Job: carry the tyre of a driven wheel on an indoor robot. Take the axle's flange face as datum.

- Axle: flange 60 mm across, six M6 threads on a 46 mm circle, and a 29.95 mm spigot standing 5 mm outboard.
- Tyre: 126 mm bore, 45 mm wide, cured onto your part. It runs from 31.5 mm inboard to 13.5 mm outboard.
- Inboard sits a fixed bearing housing, 58 mm across, ending 8 mm from the datum. Its 90 mm flange ends 37 mm inboard, and its screw heads reach to 31 mm inboard within an 86 mm circle.

Load is 1,055 N on the tread and 40 N m of peak torque. The wheel must come off from outside with the axle in place. We need 600 a year.

The bearing housing lies inside the wheel, so the hub is a cup: a rim over the housing and a web on the axle's flange. The rim is 126 mm outside and 114 inside. That clears the 86 mm circle of screw heads by 14 mm all round and leaves a 6 mm wall under the tyre.

The web is also 6 mm and seats on the datum face. A 30 mm bore centres it on the spigot, and six 6.6 mm holes take the screws from outside. At 40 N m each screw passes 40 / (6 x 0.023) = 290 N, which clamping friction holds. Outside, the face slopes from the web up to the rim and thickens that corner, where the tread load enters.

Every surface but the holes is round, so the hub is turned from a sawn aluminium blank. The rim's outside is a plain cylinder for the tyre to bond to.

The part in FreeCAD (millimetres):

```python
"""Wheel hub. z runs outboard along the axle, and the axle's flange face, the datum, is at z = 45."""

import FreeCAD as App
import Part
from FreeCAD import Vector
from math import cos, radians, sin

WHEEL_W = 45
TRACK = 540
RIM_D = 126
ARM_X = 229
ARM_T = 10
WHEEL_PCD = 46
WHEEL_SEAT = 45
CLEAR = {3: 3.4, 4: 4.5, 5: 5.5, 6: 6.6, 8: 9}  # ISO 273 medium


def bolt_circle(d, count, start=45):
    return [(d / 2 * cos(radians(start + 360 * k / count)), d / 2 * sin(radians(start + 360 * k / count))) for k in range(count)]


def holes(d, z0, z1, points):
    return [Part.makeCylinder(d / 2, z1 - z0, Vector(x, y, z0)) for x, y in points]


def turned(profile):
    """A body of revolution about z through corners (diameter, z) or (diameter, z, chamfer)."""
    corners, points = [Vector(c[0] / 2, 0, c[1]) for c in profile], []
    for k, (c, p) in enumerate(zip(profile, corners)):
        if len(c) == 3:
            for q in (corners[k - 1], corners[(k + 1) % len(corners)]):
                points.append(p + (q - p).normalize() * c[2])
        else:
            points.append(p)
    face = Part.Face(Part.makePolygon(points + points[:1]))
    return face.revolve(Vector(0, 0, 0), Vector(0, 0, 1), 360)


WHEEL_Z0 = TRACK / 2 - WHEEL_W / 2 - ARM_X - ARM_T / 2
WHEEL_Z1 = WHEEL_Z0 + WHEEL_W

inside, web = RIM_D - 12, WHEEL_SEAT + 6
piece = turned([(30, WHEEL_SEAT, 0.8), (inside, WHEEL_SEAT, 2), (inside, WHEEL_Z0, 0.5), (RIM_D, WHEEL_Z0), (RIM_D, WHEEL_Z1), (inside + 2, WHEEL_Z1), (inside - 14, web), (30, web, 0.5)])
piece = piece.cut(holes(CLEAR[6], WHEEL_SEAT, web, bolt_circle(WHEEL_PCD, 6, 0)))

result = piece
Part.show(result)
```
